One half of a cardan joint at the end of a robot's push-pull rod. It stands on a flat plate and holds the joint's first pin.

Datum: the joint's centre. The plate lies 41 mm away, less a packing shim picked from 0.30 to 0.76 mm.
- Pin: 8 mm ground, 60 mm long, at 45° to the rod's plane of swing. It slides in by hand and must then stay put.
- The cross, with its washers and races, fills 42 mm along the pin.
- The joint needs 26 mm clear between pin axis and plate.
- Plate: two M6 screws on the pin's line, 26 mm either side of centre; two 6 mm dowels, 20 mm either side, square to that line, 6 mm proud.
- Load: 1.4 kN along the rod either way, of which up to 1 kN acts along the pin.
- 400 a year, in a dusty hall.

Two ears on a square foot carry the pin on both sides of the cross. The ears stand across the foot's diagonal, so the 60 mm square lies parallel to the rod's plane while the pin has its 45°.

Thrust along the pin decides the ears. One ear takes 1 kN at 34.5 mm from the foot's inner face. On a section 10 mm thick and 20 mm wide that bends it to about 105 MPa, which 7075 takes with a wide margin.

The gap is 42 mm. The foot is 6 mm thick, so 34.5 mm stays free above the pin axis where the joint needs 26 mm. The M6 threads run 19 mm down into the ears, where the metal is, and the foot can stay thin.

Both 8.02 mm bores are reamed in line in a jig after milling, so the pin slides through by hand. An M4 set screw in the side of each ear locks it. One dowel hole is round and the other a slot.

CAD program (build123d, mm):

```python
"""Yoke. The cross lies at the origin, and the foot above it."""

from math import acos, atan2, cos, degrees, radians, sin, sqrt, tan
from build123d import *

ROD_INSET = 104  # the inner rod's joints lie so far inside the forearm's
FOREARM_Y, ROD_Y = -24, 45  # planes of the right limb's lower links; the left limb is the same after half a turn
PIN_HEIGHT = 41  # from the plate to the pin's axis; the shim lies between plate and foot
PITCH = {3: 0.5, 4: 0.7, 5: 0.8, 6: 1.0, 8: 1.25, 10: 1.5, 12: 1.75}
TAP_DRILL = {4: 3.3, 5: 4.2, 6: 5.0, 8: 6.8, 10: 8.5, 12: 10.2}
LEAD = 0.5  # lead-in chamfer
SLIP = 0.02
DOWEL = 6
DOWEL_SEAT, DOWEL_SLOT = DOWEL + SLIP, 8
SHIM = 1
FLOOR_R = 3
LUG_T = 22
LUG_PITCH = 36
FOOT_THREAD = (6, 19)
EYE_T = 44
LUG_Y = EYE_T / 2 + SHIM + LUG_T / 2
YOKE_BASE, YOKE_BASE_T, YOKE_GAP, EAR_T, EAR_WIDTH, EAR_CHAMFER, YOKE_ANGLE, YOKE_DOWEL = 60, 6, 42, 10, 20, 5, -45, 20
YOKE_SHIM = 0.46  # picked from 0.3 to 0.76: levels the tool plate, and loads the two inner rods against each other
YOKE_FOOT = PIN_HEIGHT - YOKE_SHIM
CROSS_PIN = 8


def polar(radius, angle, about=(0, 0)):
    return (about[0] + radius * cos(radians(angle)), about[1] + radius * sin(radians(angle)))


def outline(corners):
    """A face from corners (x, y) or (x, y, radius)."""
    runs = []
    for before, corner, after in zip(corners[-1:] + corners[:-1], corners, corners[1:] + corners[:1]):
        at = Vector(corner[:2])
        if len(corner) == 2:
            runs.append([at])
            continue
        a, b = (Vector(before[:2]) - at).normalized(), (Vector(after[:2]) - at).normalized()
        half = acos(a.dot(b)) / 2
        leg, sag = corner[2] / tan(half), corner[2] / sin(half) - corner[2]
        runs.append([at + a * leg, at + (a + b).normalized() * sag, at + b * leg])
    edges = [Edge.make_three_point_arc(*run) for run in runs if len(run) == 3]
    edges += [Edge.make_line(a[-1], b[0]) for a, b in zip(runs, runs[1:] + runs[:1]) if (a[-1] - b[0]).length > 1e-6]
    face = Face(Wire(edges))
    return face if face.normal_at().Z > 0 else -face


def turned(profile):
    """A solid of revolution about z from corners (radius, z)."""
    with BuildPart() as body:
        revolve(Plane.XZ * outline(profile), Axis.Z)
    return body.part


def drill_depth(size, depth):
    return depth + 2.5 * PITCH[size]


def tapped(size, depth):
    core, floor = TAP_DRILL[size] / 2, -drill_depth(size, depth)
    return turned([(0, 0), (size / 2, 0), (size / 2, -depth), (core, -depth), (core, floor), (0, floor)])


def bored(diameter, depth, lead=LEAD, far_lead=0):
    r = diameter / 2
    mouth = [(r + lead, 0), (r, -lead)] if lead else [(r, 0)]
    end = [(r, far_lead - depth), (r + far_lead, -depth)] if far_lead else [(r, -depth)]
    return turned([(0, 0), *mouth, *end, (0, -depth)])


def plain(diameter, depth):
    return bored(diameter, depth, 0)


def cut(hole, points, face=Plane.XY):
    """Sinks a hole into a face at each point."""
    add([Location(face) * Pos(*point) * hole for point in points], mode=Mode.SUBTRACT)


def flipped(points):
    return [(x, -y) for x, y in points]


def slot_ends(pair):
    """The centres of the slot round the second of two dowels; it points at the first."""
    first, second = pair
    angle = degrees(atan2(second[1] - first[1], second[0] - first[0]))
    return [polar(way * (DOWEL_SLOT - DOWEL_SEAT) / 2, angle, second) for way in (-1, 1)]


def dowel_slot(pair, more=0):
    with BuildSketch() as slot:
        SlotCenterPoint(pair[1], slot_ends(pair)[1], DOWEL_SEAT + 2 * more)
    return slot.face()


def dowel_seats(pair, depth, face):
    """A hole places a foot, and a slot clocks it."""
    cut(bored(DOWEL_SEAT, depth), pair[:1], face)
    extrude(face * dowel_slot(pair), -depth, mode=Mode.SUBTRACT)
    loft([face * dowel_slot(pair, LEAD), face.offset(-LEAD) * dowel_slot(pair)], ruled=True, mode=Mode.SUBTRACT)


LUG_SCREWS = (-LUG_PITCH / 2, LUG_PITCH / 2)


def foot_holes(pin):
    """Screws and dowels of one limb's lug and yoke, for a forearm pin at x = pin."""
    lugs, yoke = [(pin, FOREARM_Y + way * LUG_Y) for way in (-1, 1)], (pin - ROD_INSET, ROD_Y)
    return {
        "lug screws": [(x + step, y) for x, y in lugs for step in LUG_SCREWS],
        "lug dowels": lugs,
        "yoke screws": [polar(way * (YOKE_GAP + EAR_T) / 2, YOKE_ANGLE, yoke) for way in (-1, 1)],
        "yoke dowels": [polar(way * YOKE_DOWEL, YOKE_ANGLE + 90, yoke) for way in (-1, 1)],
    }


YOKE_HOLES = {kind: [(x, y - ROD_Y) for x, y in foot_holes(ROD_INSET)["yoke " + kind]] for kind in ("screws", "dowels")}


def yoke_outline():
    return outline([(*polar(YOKE_BASE / sqrt(2), 45 + 90 * k), FLOOR_R) for k in range(4)])


def ear_face(distance):
    """A face across the yoke's pin."""
    way = (*polar(1, YOKE_ANGLE), 0)
    return Plane(Vector(way) * distance, x_dir=(0, 0, 1), z_dir=way)


EAR_SIDE = Plane((*polar(EAR_WIDTH / 2, YOKE_ANGLE - 90), 0), x_dir=(*polar(1, YOKE_ANGLE), 0), z_dir=(*polar(1, YOKE_ANGLE - 90), 0))
PIN_LOCKS = [(way * (YOKE_GAP + EAR_T) / 2, 0) for way in (-1, 1)]  # set screws on the yoke's pin

foot, half = Plane.XY.offset(YOKE_FOOT), EAR_WIDTH / 2
side = [(YOKE_FOOT, half), (EAR_CHAMFER - half, half), (-half, half - EAR_CHAMFER)]
ear = outline(side + flipped(side)[::-1])
with BuildPart() as yoke:
    extrude(foot * yoke_outline(), -YOKE_BASE_T)
    extrude([ear_face(start) * ear for start in (YOKE_GAP / 2, -YOKE_GAP / 2 - EAR_T)], EAR_T)
    cut(bored(CROSS_PIN + SLIP, YOKE_GAP + 2 * EAR_T, LEAD, LEAD), [(0, 0)], ear_face(YOKE_GAP / 2 + EAR_T))
    cut(plain(4, half), PIN_LOCKS, EAR_SIDE)
    cut(tapped(*FOOT_THREAD), YOKE_HOLES["screws"], foot)
    dowel_seats(YOKE_HOLES["dowels"], YOKE_BASE_T, foot)

result = yoke.part
```
